In a grabber's drive, this part turns a screw's rotation into a 9 mm stroke. The screw is greased stainless steel, M10 × 1.5, and enters from the rear; its tip stands 19 mm inside the rear face with the jaws shut and 10 mm with them open, and either end can overrun by 1.2 mm. A 6 mm push rod enters 9 mm deep from the front. A pin, 3 mm in diameter and 20 mm long, crosses both 26.5 mm ahead of the rear face, and its ends slide in slots of the housing, which has a 14.2 mm bore. Closing pulls the rod back with up to 920 N, and opening ends against a soft spring of 13 mm diameter. It is dry inside; we make 2,000 drives a year.

A thread that slides under load on stainless steel wants a different metal that won't seize, so the nut is phosphor bronze, turned from bar.

It is 14 mm in diameter, which runs freely in the housing and leaves 2 mm of wall round the thread. The thread's bore is 21 mm deep. With the jaws shut and the overrun used up, the screw's tip still has 0.8 mm ahead of it. With them open only about six turns bear, and 920/(6·23) = 6.7 MPa is still modest for a slow, greased thread.

A thread that ran right to the floor couldn't be cut full there: even a bottoming tap leaves the last 1.5 to 2 turns, 2.3 to 3 mm, unfinished. Behind its 1 mm chamfer the screw's full thread reaches 19.2 mm deep when the shut jaws' overrun is used up, so it would jam 0.5 to 1.2 mm before that. The thread therefore ends in a relief groove 10.5 mm in diameter, from 17 to 21 mm ahead of the rear face; that leaves 1.75 mm of wall, and eleven turns with the jaws shut.

Ahead of the thread, a 6 mm bore takes the rod, and the total length is 31 mm. The cross hole is 2.97 mm, so the 3 mm pin is a press fit. That one pin ties the rod to the nut, at 920/(2·7.1) = 65 MPa in shear, and keeps both from turning. The flat front face meets the spring.

The model, in FreeCAD:

```python
"""Drive nut."""

import FreeCAD as App
import Part
from FreeCAD import Vector

NUT_D = 14
NUT_L = 31
NUT_THREAD = 17
RELIEF_D, RELIEF_END = 10.5, 21  # the groove in which the thread ends, so that it can be cut full
KEY_Z = 26.5
KEY_FIT = 2.97
PUSH_D = 6
NUT_OUT = [(NUT_D, NUT_L, 0.5), (NUT_D, 0, 0.5)]
NUT_IN = [(PUSH_D, NUT_L, 0.3), (PUSH_D, RELIEF_END), (RELIEF_D, RELIEF_END), (RELIEF_D, NUT_THREAD), (10, NUT_THREAD), (10, 0)]


def section(outside, inside):
    """The half section of a turned piece, on the XZ plane."""
    rows = [*outside, *inside[::-1]]
    points = []
    for i, (d, z, *edge) in enumerate(rows):
        corner = Vector(d / 2, 0, z)
        if not edge:
            points.append(corner)
            continue
        # a chamfered corner becomes two points, one towards each neighbour
        for near_d, near_z, *_ in (rows[i - 1], rows[(i + 1) % len(rows)]):
            way = (Vector(near_d / 2, 0, near_z) - corner).normalize()
            points.append(corner + way * edge[0])
    return Part.Face(Part.makePolygon(points + [points[0]]))


nut = section(NUT_OUT, NUT_IN).revolve(Vector(0, 0, 0), Vector(0, 0, 1), 360)
key = Part.makeCylinder(KEY_FIT / 2, 2 * NUT_D, Vector(-NUT_D, 0, KEY_Z), Vector(1, 0, 0))

result = nut.cut(key)
Part.show(result)
```
